Seven cables and a gas hose rise through the middle of a robot's waist reducer. This fixed pipe keeps them away from its turning parts and its grease. Heights are from the underside of the base deck, in mm.
- Deck: Ø68 hole from 0 to 18; four M5 threads on Ø86, entered from below.
- Fixed reducer carrier: Ø64 bore from 18 to 50; grease must not pass down here.
- Input sleeve and gear: Ø64 bore from 50 to 156, turning at up to 1,050 rpm.
- Turret: a 60 × 75 × 8 lip seal from 159 to 167, turning ±170° at 28 rpm.
- Cables: a bundle of Ø48, which twists and slides.
- The pipe goes in from below, after the reducer.
- Yearly need: 400.

The seal fixes the outside at Ø60 and the cables need Ø48 inside. I bore it to 52, which leaves a 4 mm wall and 2 mm of play round the bundle. A lip running in welding dust would wear aluminium, so the pipe is C45 steel, turned from hollow bar and blackened. As turned, C45 is still too soft for that dust, and its spiral tool marks can pump grease past the lip. So the seal's track, from 157 to 167, is induction-hardened to 55 HRC and plunge-ground to Ra 0.2 to 0.8 µm before blackening.

Every diameter steps down toward the top, so the pipe slides in from below. A 6 mm flange takes the four screws. Above it, 8 mm of Ø67.96 centres the pipe in the deck. Next comes Ø63.8 in the carrier, with a groove down to Ø60 for a 2.5 mm O-ring. The ring has 2 mm of room there, a squeeze of 20%, and holds the grease back.

From there up the pipe is Ø60, 2 mm clear of the spinning sleeve all round. It ends 5 mm above the seal, and its edges are chamfered 1 mm to spare the cables. For the lip that would be too little: the pipe is pushed up through the seal, and a Ø60 shaft needs a slender taper down to Ø56, while such a chamfer is 45° and stops at Ø58. So the top outer edge is a taper from Ø60 to Ø56 at 25° to the axis, 4.3 mm long, polished where it meets the Ø60. That stays above the seal and leaves a 1 mm rim beside the bore's chamfer.

The part in FreeCAD (millimetres):

```python
"""J1 cable pipe. Here z is measured from the floor: the underside of the deck is at z = 100."""

import math
import FreeCAD as App
import Part
from FreeCAD import Vector

CLEARANCE = {5: 5.5}
FIT = 0.04
LEAD = 1  # lead-in chamfer


def polar(radius, angle):
    return radius * math.cos(math.radians(angle)), radius * math.sin(math.radians(angle))


def circle_of(count, pcd, start=0):
    return [polar(pcd / 2, start + k * 360 / count) for k in range(count)]


DECK_LOW = 100
J1_SEAL_BORE = 60
WELL_D = 68
J1_CARRIER_BORE = 64

START, END = DECK_LOW - 6, 272
FLANGE_D = 100
SPIGOT_D, SPIGOT_END = WELL_D - FIT, DECK_LOW + 8
CARRIER_D, CARRIER_END = J1_CARRIER_BORE - 0.2, 134
BORE_D = 52
J1_PIPE_GROOVE = (60, 124, 127.3)  # for the O-ring that keeps the reducer's grease out of the base
J1_PIPE_TAPER = (56, 4.3)  # top diameter and length: 25 degrees to the axis, to open the seal's lip gently; polished at its foot

groove_d, groove_start, groove_end = J1_PIPE_GROOVE
tip, long = J1_PIPE_TAPER

# (diameter, level) up the outside and back down the bore
points = [
    (FLANGE_D - 2 * LEAD, START),
    (FLANGE_D, START + LEAD),
    (FLANGE_D, DECK_LOW - LEAD),
    (FLANGE_D - 2 * LEAD, DECK_LOW),
    (SPIGOT_D, DECK_LOW),
    (SPIGOT_D, SPIGOT_END - LEAD),
    (SPIGOT_D - 2 * LEAD, SPIGOT_END),
    (CARRIER_D, SPIGOT_END),
    (CARRIER_D, groove_start),
    (groove_d, groove_start),
    (groove_d, groove_end),
    (CARRIER_D, groove_end),
    (CARRIER_D, CARRIER_END - LEAD),
    (CARRIER_D - 2 * LEAD, CARRIER_END),
    (J1_SEAL_BORE, CARRIER_END),
    (J1_SEAL_BORE, END - long),
    (tip, END),
    (BORE_D + 2 * LEAD, END),
    (BORE_D, END - LEAD),
    (BORE_D, START + LEAD),
    (BORE_D + 2 * LEAD, START),
]
section = Part.Face(Part.makePolygon([Vector(d / 2, 0, level) for d, level in points + points[:1]]))
pipe = section.revolve(Vector(0, 0, 0), Vector(0, 0, 1), 360)

# J1 pipe screws, M5
holes = [
    Part.makeCylinder(CLEARANCE[5] / 2, DECK_LOW - START + 2, Vector(x, y, START - 1))
    for x, y in circle_of(4, 86, 45)
]

result = pipe.cut(Part.makeCompound(holes))
Part.show(result)
```
